On each suspension rod of a small robot, a coil spring pushes up against a flat, zinc-plated steel plate. Design the piece between spring and plate. It must keep the spring's upper end central, so that the coils never rub on the rod or its sleeve.

Datum: the plate's underside, on the rod's axis. The rod is 16 mm in diameter and stands square to the plate. The spring is 41 mm outside, of 3 mm wire, and is set at a length of 76 mm; its lower end rests 79 mm below the plate. It presses with 132 N at rest and 156 N at full bump. A sliding sleeve inside the spring, 33 mm across, then comes up to 21 mm below the plate. A guard stands 22 mm from the rod's axis.

The place is dusty and is not greased. Each robot has four, so 400 a year.

A spring's end turns slightly as it is squeezed, and bare steel on a zinc coating would squeak and wear it. Acetal runs dry against both, and at 400 a year it is quickly turned from bar.

The flange is 41 mm across, the same as the spring, and 3 mm thick, which fills the space between the plate and the spring at its set length. The full 156 N on the ring under the coils, about 358 mm², is only 0.4 MPa.

A neck of 34.5 mm stands 5 mm into the spring, whose inside is 35 mm. The bore is 16.5 mm. Together these plays let the spring wander by at most 0.5 mm, while its coils are 1 mm from the sleeve and 9.5 mm from the rod.

A 1 mm chamfer leads the spring on. The whole seat is 8 mm high, so the sleeve stays 13 mm away at full bump.

The part in build123d (millimetres):

```python
"""Spring seat. Its neck centres the top of the spring. Drawn upside down: z = 0 lies against the plate's underside, and +z points down the rod."""

from build123d import *

LEAD_IN = 0.5
SPRING_D = 41
SPRING_WIRE = 3
SEAT_T, SEAT_BORE, SEAT_NECK, SEAT_NECK_L = 3, 16.5, SPRING_D - 2 * SPRING_WIRE - 0.5, 5

bore, neck, top = SEAT_BORE / 2, SEAT_NECK / 2, SEAT_T + SEAT_NECK_L
with BuildPart() as seat:
    with BuildSketch(Plane.XZ):
        Polygon(
            (bore + LEAD_IN, 0), (SPRING_D / 2, 0), (SPRING_D / 2, SEAT_T), (neck, SEAT_T), (neck, top - 2 * LEAD_IN), (neck - 2 * LEAD_IN, top),
            (bore + LEAD_IN, top), (bore, top - LEAD_IN), (bore, LEAD_IN),
            align=None,
        )
    revolve(axis=Axis.Z)

result = seat.part
```
